The control panel of our cytometer needs a facing. It covers the bare edges of the openings in a painted steel band that leans back 16° from upright.

Coordinates are in the band's plane: x from the cabinet's left side, y up the slope from the band's foot. The band is flat from x = 10 to 298 and from y = 2 to 101. Its openings are 18.8 x 20.8 mm for the keys, 11.6 x 68.6 mm for the bars and 51.6 x 13.6 mm for the window, each centred on its part.

What comes through it:
- Nine keys, 18 x 20 mm, standing 5 mm proud. Eight are at x = 79, 116, 153 and 190 on y = 37.5 and 65.5; one is at x = 242, y = 33.
- Two level bars, 11 x 68 mm with rounded ends, at x = 36 and 54, y = 51.
- A display window, 51 x 13 mm, at x = 243, y = 68.

Fingers press on it and staff wipe it daily with 10 % bleach. Keys must not rub. 300 a year.

Polyester film takes the daily bleach and lies flat on the band, so I use 0.5 mm PET, bonded on. A laser cuts the outline and all twelve openings in one run, which keeps them true to each other and needs no die.

The facing is 267 x 81 mm with 11 mm corners. It stays at least 9 mm inside the flat of the band, clear of the bends.

Key openings are 0.8 mm larger than the keys, so 0.4 mm is free on each side. Bars and window do not move and get 0.3 mm. The narrowest strips are 5.7 mm wide, below the two bars, and 6.4 mm, between them.

To cover the edges of the band's openings, the facing has to reach past them. With both cut to the same sizes the overlap is nil, and smaller openings in the facing would take the 0.4 mm that keeps the keys from rubbing. So I ask the band's designer to cut its openings 1 mm larger on every side: 20.8 x 22.8 mm for the keys, 13.6 x 70.6 mm for the bars and 53.6 x 15.6 mm for the window. The facing then overlaps every edge by 1 mm, and its narrowest bonded strip, between the bars, is 4.4 mm wide.

The model, in CadQuery:

```python
"""Keypad plate, as it stands in the cabinet.

The origin is on the bench under the cabinet's front left corner, z up. BAND is the band's plane, with its foot 481 above the bench.
"""

import cadquery as cq

BAND_Z = 481
BAND_LEAN = 16
BAND = cq.Plane(cq.Location((0, 0, BAND_Z), (1, 0, 0), 90 - BAND_LEAN))  # x along the band, y up its slope, z out of it
KEYPAD_X, KEYPAD_Y, KEYPAD_R, KEYPAD_T = (22, 289), (11, 92), 11, 0.5
KEY_SIZE = (18, 20)
KEY_AT = [(79 + 37 * k, y) for y in (65.5, 37.5) for k in range(4)] + [(242, 33)]
BAR_SIZE, BAR_AT = (11, 68), [(36, 51), (54, 51)]
WINDOW_SIZE, WINDOW_AT = (51, 13), (243, 68)


def patches(places, size, radius):
    """Plates with rounded corners, all of one size, centred on the places."""
    sketch = cq.Sketch().push(places).rect(*size).reset().vertices().fillet(radius)
    return cq.Workplane(BAND).placeSketch(sketch).extrude(KEYPAD_T)


keypad_size = (KEYPAD_X[1] - KEYPAD_X[0], KEYPAD_Y[1] - KEYPAD_Y[0])
keypad_middle = (sum(KEYPAD_X) / 2, sum(KEYPAD_Y) / 2)

overlay = (
    patches([keypad_middle], keypad_size, KEYPAD_R)
    .cut(patches(KEY_AT, [size + 0.8 for size in KEY_SIZE], 3))
    .cut(patches(BAR_AT, [size + 0.6 for size in BAR_SIZE], BAR_SIZE[0] / 2 - 0.5))
    .cut(patches([WINDOW_AT], [size + 0.6 for size in WINDOW_SIZE], 1))
)

result = overlay
```
